The nose of a small robot rolls on a steel ball. This part holds the ball and the smaller balls it turns on.

Heights are from the desk; the centre is the ball's vertical axis; screws lie on the x axis (mm).
- Large ball: 12 across, resting on the desk; must not drop out when the robot is lifted
- Four support balls: 3 across, centres 5.57 out and 11.02 up, at 45° to the x axis; dropped in from above, free to roll, and visible from outside
- A lid closes the top at 14; its four pegs, 2.9 across, reach down to 12.52, where the support balls run on them, and a ring under it stops the large ball once that has risen 0.5
- Two 2 mm tapping screws come down at x = ±8.25 and reach 6.4 below the lid
- The robot's front rim is 8 ahead of the centre
- A hard push of 50 N on the nose drives each support ball outward with about 14 N
- Runs dry, in desk dust; 10,000 a year

Everything loads from above, so the cup is one moulding with an open top and a narrowed mouth. It is PA6, which wears well against steel without oil.

The bore leaves 0.12 mm round the ball. Below the equator it closes to a mouth 11.3 mm across, which the 12 mm ball can't pass. The cup ends 3.7 mm above the desk. Its outside is 15.5 mm, for a wall of about 1.5 mm.

Each support ball has a 3.2 mm pocket, open outward through a window. The window shows the ball, but is only 2.6 mm wide at the ball's middle, so the 3 mm ball can't pass freely; whether 14 N wedges it there is to be tested. Its sides lean 3°, since the mould's core passes through and shuts on the cavity there.

Two ears 8 mm tall carry 1.6 mm pilot holes, 7 mm deep. At x = 8.25 they leave about 1 mm of plastic between screw and bore.

The model, in CadQuery:

```python
"""Caster cup."""

import math
import cadquery as cq

M2_CORE = 1.6
DEEP_DRAFT = 0.7
SHUT_OFF_DRAFT = 3  # on the edges where a mould's core shuts on its cavity


def both(x, y):
    return [(x, y), (-x, y)]


def polar(r, angle):
    return r * math.cos(math.radians(angle)), r * math.sin(math.radians(angle))


CASTER_SCREW_X = 8.25  # set out far enough to leave 1 of wall beside the ball's bore
BALL_D, SMALL_BALL_D, SMALL_BALL_ANGLE = 12, 3, 48
CUP_D, CUP_BOTTOM, CUP_TOP, CUP_EDGE_R = 15.5, 3.7, 14, 0.6
CUP_WINDOW_W = 2.4  # at the sill; the windows widen upward by the shut-off's draft
CUP_EAR_D, CUP_EAR_Z, CUP_EAR_OUT, EAR_BLEND = 5, 6, 10.5, 0.7
BALL_PLAY = 0.12
POCKET_PLAY = 0.2
PILOT_DEPTH = 7
SMALL_BALL_RISE, SMALL_BALL_OUT = polar((BALL_D + SMALL_BALL_D) / 2, SMALL_BALL_ANGLE)
SMALL_BALL_Z = BALL_D / 2 + SMALL_BALL_RISE
SMALL_BALL_TURNS = [45, 135, 225, 315]


def caster_ears(z):
    return (
        cq.Workplane("XY", origin=(0, 0, z))
        .slot2D(2 * CUP_EAR_OUT, CUP_EAR_D)
        .extrude(CUP_EAR_Z - z, taper=DEEP_DRAFT)
    )


def is_ear_root(edge):
    """The four upright edges in which the ears meet the barrel."""
    center = edge.Center()
    return (
        abs(edge.tangentAt(0.5).z) > 0.9
        and abs(abs(center.y) - CUP_EAR_D / 2) < 0.3
        and abs(center.x) < CUP_D / 2
    )


def caster_room():
    """The cup's inside: a bore that narrows to a spherical lip under the ball's equator."""
    seat = BALL_D / 2 + BALL_PLAY
    drop = BALL_D / 2 - CUP_BOTTOM
    lip = math.sqrt(seat ** 2 - drop ** 2)
    mid_x, mid_z = polar(seat, -math.degrees(math.asin(drop / seat)) / 2)
    return (
        cq.Workplane("XZ")
        .moveTo(lip, CUP_BOTTOM)
        .lineTo(0, CUP_BOTTOM)
        .lineTo(0, CUP_TOP)
        .lineTo(seat + 0.09, CUP_TOP)
        .lineTo(seat, BALL_D / 2)
        .threePointArc((mid_x, BALL_D / 2 + mid_z), (lip, CUP_BOTTOM))
        .close()
        .revolve(360, (0, 0, 0), (0, 1, 0))
    )


def caster_pockets():
    """The four pockets of the small balls, each with a window too narrow to let its ball out."""
    floor = SMALL_BALL_Z - SMALL_BALL_D / 2 - POCKET_PLAY
    height = CUP_TOP + 1 - floor  # runs out through the top
    pockets = (
        cq.Workplane("XY", origin=(0, 0, floor))
        .polarArray(SMALL_BALL_OUT, SMALL_BALL_TURNS[0], 360, len(SMALL_BALL_TURNS))
        .circle((SMALL_BALL_D + POCKET_PLAY) / 2)
        .extrude(height, taper=-DEEP_DRAFT)
    )
    windows = (
        cq.Workplane("XY", origin=(0, 0, floor))
        .polarArray(SMALL_BALL_OUT, SMALL_BALL_TURNS[0], 360, len(SMALL_BALL_TURNS))
        .rect(SMALL_BALL_D, CUP_WINDOW_W, centered=(False, True))
        .extrude(height, taper=-SHUT_OFF_DRAFT)
    )
    return pockets.union(windows)


ears, room, pockets = caster_ears(CUP_TOP), caster_room(), caster_pockets()
pilots = (
    cq.Workplane("XY", origin=(0, 0, CUP_TOP))
    .pushPoints(both(CASTER_SCREW_X, 0))
    .circle(M2_CORE / 2)
    .extrude(-PILOT_DEPTH)
)
cup = (
    cq.Workplane("XY", origin=(0, 0, CUP_TOP))
    .circle(CUP_D / 2)
    .extrude(CUP_BOTTOM - CUP_TOP, taper=DEEP_DRAFT)
    .faces("<Z")
    .edges()
    .fillet(CUP_EDGE_R)
    .union(ears)
)
cup = cup.edges().filter(is_ear_root).fillet(EAR_BLEND)

result = cup.cut(room).cut(pockets).cut(pilots)
```
